A palletizing robot's cast base needs a flat seat on a welded tube stand. The stand is too large to machine, and its four corner plates don't lie in one plane after welding.

Measured from the slew axis, angles from one side of the stand:
- Below: eight M20 threads at radius 335 mm, 28° each side of the four diagonals. A packing washer, 56 mm across and nominally 2 mm thick, lies at each and is thinned to suit.
- Above: the base's foot, a flat ring from radius 306 to 380 mm. Ten M20 screws come down through it at radius 352 mm, at 30, 60, 90, 120 and 150° and opposite these. Inside radius 306 the base is hollow.
- Nothing may stand proud under the foot.
- Tipping moment up to 35 kN m, slewing torque 12 kN m.
- An M8 earthing point inside the hollow.
- Indoors, dusty; 60 a year.

The stand can't be faced, so the flat seat has to be a piece that fits on the router by itself. I use a laser-cut ring of 25.4 mm S235, 770 mm across, and face it to 24 mm outside radius 300, where the foot bears. The 520 mm bore takes out about 42 kg that would lie under the base's hollow and carry nothing.

The eight fixing holes are countersunk, so their heads stay below the foot. But a countersunk head centres itself, and takes up none of the shift that welding gives to threads in four separate plates: with threads made before welding, the eight won't all seat. So I ask the stand's designer to have the corner plates welded in blank, and their eight M20 threads drilled and tapped afterwards through this plate. It is clamped down on its thinned washers, and a bush in each 22 mm hole guides the 17.5 mm drill. Plate and stand are then marked as a pair, and stay together. The ten base screws go into threads through the full 24 mm.

The arm can tip the base in any direction. At worst, 21° off the side from which the angles run, a base screw pulls 35 × √((0.866 / 4)² + (0.5 / 6)²) / 0.352 = 23 kN, 78 mm along the ring from the nearest fixing. Across the ring's 125 mm, less a 20 mm hole, that bends it with at most 23,000 × 78 / 10,080 = 178 MPa, under the 225 at which S235 of this thickness yields.

The earth thread sits at radius 282. Four 8 mm holes hold the plate down for facing, and the rim is broken by 0.3 mm.

The model, in OpenSCAD:

```openscad
// Robot plate.

$fn = 96;
RIM_FN = 360;  // facets of the plate's large circles

PLATE_25 = 25.4;
EDGE_BREAK = 0.3;  // of cut edges that a hand meets, on pieces that aren't tumbled
CLEAR_20 = 22;
SUNK_HEAD = 2.24;  // a countersink's mouth, in diameters of its hole: 49 mm here, wider than an M20's head, which so sits well below the face
CLAMP_HOLE = 8;  // holds the plate on the machine's table
ROBOT_PLATE_R = 385;
ROBOT_SEAT_R = 300;
ROBOT_SEAT = 24;
PLATE_SCREWS = [335, 28];  // radius, and angle each side of a diagonal; the stand's threads are drilled through these holes after welding
BASE_BOLT_R = 352;
BASE_BOLT_ANGLES = [30, 60, 90, 120, 150, 210, 240, 270, 300, 330];
BASE_BOLT = 20;
BORE = 520;
EARTH = 8;
QUARTERS = [45, 135, 225, 315];
eps = 0.01;

module polar(r, angle) {
    rotate([0, 0, angle]) translate([r, 0, 0]) children();
}

module drill(d, thickness) {
    translate([0, 0, -eps]) cylinder(d = d, h = thickness + 2 * eps);
}

module sunk(d, thickness) {
    r = d / 2;
    mouth = SUNK_HEAD * d / 2;
    drill(d, thickness);
    translate([0, 0, thickness - (mouth - r)])
        cylinder(r1 = r, r2 = mouth + eps, h = mouth - r + eps);
}

// The ring, with the robot's seat raised around its bore
module plate() {
    rotate_extrude($fn = RIM_FN)
        polygon([
            [BORE / 2, 0],
            [ROBOT_PLATE_R - EDGE_BREAK, 0],
            [ROBOT_PLATE_R, EDGE_BREAK],
            [ROBOT_PLATE_R, ROBOT_SEAT - EDGE_BREAK],
            [ROBOT_PLATE_R - EDGE_BREAK, ROBOT_SEAT],
            [ROBOT_SEAT_R, ROBOT_SEAT],
            [ROBOT_SEAT_R, PLATE_25],
            [BORE / 2, PLATE_25]
        ]);
}

module robot_plate() {
    difference() {
        plate();
        for (q = QUARTERS, side = [-1, 1])
            polar(PLATE_SCREWS[0], q + side * PLATE_SCREWS[1]) sunk(CLEAR_20, ROBOT_SEAT);
        for (a = BASE_BOLT_ANGLES)
            polar(BASE_BOLT_R, a) drill(BASE_BOLT, ROBOT_SEAT);
        polar(282, -35) drill(EARTH, PLATE_25);
        for (q = QUARTERS)
            polar(278, q) drill(CLAMP_HOLE, PLATE_25);
    }
}

robot_plate();
```
